During a somersault a 900 g walking robot rests upside down on two uprights, one at each end of its trunk, and this part is that upright. Taking the middle of its lower edge as datum, it stands against the end of a deck 56 mm wide and 4 mm thick, whose underside is level with that edge, and bolts to an angle with four M3 holes on a 14 mm circle, above, below and to each side of a centre 26.5 mm up, where a 7 mm hole must stay open. A socket on the deck ends 28.3 mm above the datum and needs at least 25 mm free above it, the top edge should give at least 90 mm of support fore and aft within a robot depth of 120 mm, and the full weight may push sideways on that edge; 2,000 are needed a year.

Height comes first: 28.3 + 25 = 53.3 mm must stay off the table, and the plate is 56 mm high. It is laser-cut from 4 mm acrylic, since it is flat and needs no tool.

The lower 20 mm are as wide as the deck, 56 mm. From there the sides slope out until, at 30 mm, the plate is 102 mm wide, so the width is where it meets the table. A round notch, 24 mm wide and 6.5 mm deep, leaves a straight pad on each side of the top edge.

A sideways push of 8.8 N at the top acts 36.5 mm above the lowest screw. The 52.6 mm of plate left beside that hole sees 321 / 140 = 2.3 MPa, even without help from the angle. The screw holes are 3.4 mm, to allow for the angle's bend. Four spare 3 mm holes lie on 80 × 7 mm.

The part in build123d (millimetres):

```python
"""Shoulder plate."""

from build123d import *

M3_FREE = 3.4
HOLE_CIRCLE = 14
DIAMOND = [(HOLE_CIRCLE / 2 * c, HOLE_CIRCLE / 2 * s) for c, s in ((1, 0), (0, 1), (-1, 0), (0, -1))]
ACRYLIC = 4
DECK_W = 56
SHOULDER_W, SHOULDER_H, SHOULDER_R = 102, 56, 1
SHOULDER_NECK, SHOULDER_WING = 20, 30  # heights at which the slope begins and ends
NOTCH_W, NOTCH_DEPTH = 24, 6.5
SPARE_D, SPARE_PITCH, SPARE_HEIGHT = 3, (80, 7), 42.5
CENTRE_HOLE = 7
ANGLE_RISE = 22.5

half = [(DECK_W / 2, 0), (DECK_W / 2, SHOULDER_NECK), (SHOULDER_W / 2, SHOULDER_WING), (SHOULDER_W / 2, SHOULDER_H)]
notch_r = (NOTCH_W**2 / 4 + NOTCH_DEPTH**2) / (2 * NOTCH_DEPTH)
with BuildPart() as plate:
    with BuildSketch() as face:
        Polygon(*half, *[(-x, y) for x, y in reversed(half)], align=None)
        fillet(face.vertices(), SHOULDER_R)
        with Locations((0, SHOULDER_H - NOTCH_DEPTH + notch_r)):
            Circle(notch_r, mode=Mode.SUBTRACT)
        with Locations((0, ACRYLIC + ANGLE_RISE)):
            Circle(CENTRE_HOLE / 2, mode=Mode.SUBTRACT)
            with Locations(*DIAMOND):
                Circle(M3_FREE / 2, mode=Mode.SUBTRACT)
        with Locations((0, SPARE_HEIGHT)):
            with GridLocations(*SPARE_PITCH, 2, 2):
                Circle(SPARE_D / 2, mode=Mode.SUBTRACT)
    extrude(amount=ACRYLIC)

result = plate.part
```
